- Purpose: lets a pointer be read through a closed steel cabinet door, and keeps rain out.
- Datum: the centre of the door's window, 84 x 44 mm.
- Four M4 studs stand on the door's inner face at (±51, ±23) and reach 15 mm from the sheet.
- Sponge and spacers hold the pane 3 mm off the sheet. A 0.8 mm washer and a 5 mm nut must still fit on each stud.
- Outdoors, in sun, with a temperature range of about 60 K.
- 1,200 a year.

The pane has to be clear and flat, and it carries no load beyond its nuts. I cut it by laser from 4 mm cast acrylic. With the 3 mm standoff, washer and nut, the stack is 12.8 mm, inside the stud's 15.

The outline is 120 x 64 mm. It overlaps the window by 18 mm at the ends and 10 mm along the sides, which gives the sponge a continuous land. The corners have a 9 mm radius about the stud holes, so every hole keeps 6.5 mm of material to the edge.

The holes are 5 mm on M4 studs. Between studs 102 mm apart, acrylic moves about 0.36 mm more than steel over 60 K. The holes' 1 mm of play takes that without straining the pane.

CAD program (OpenSCAD, mm):

```openscad
// Door pane.

$fn = 96;

PANE_W = 120;
PANE_H = 64;
PANE_T = 4;
PANE_EDGE = 9;
PANE_STUDS = [for (i = [-1, 1], j = [-1, 1]) [i * (PANE_W / 2 - PANE_EDGE), j * (PANE_H / 2 - PANE_EDGE)]];

module discs(diameter, places) {
    for (p = places)
        translate(p)
            circle(d = diameter);
}

module pane_outline(holes) {
    difference() {
        offset(r = PANE_EDGE)
            square([PANE_W - 2 * PANE_EDGE, PANE_H - 2 * PANE_EDGE], center = true);
        discs(holes, PANE_STUDS);
    }
}

linear_extrude(PANE_T)
    pane_outline(5);
```
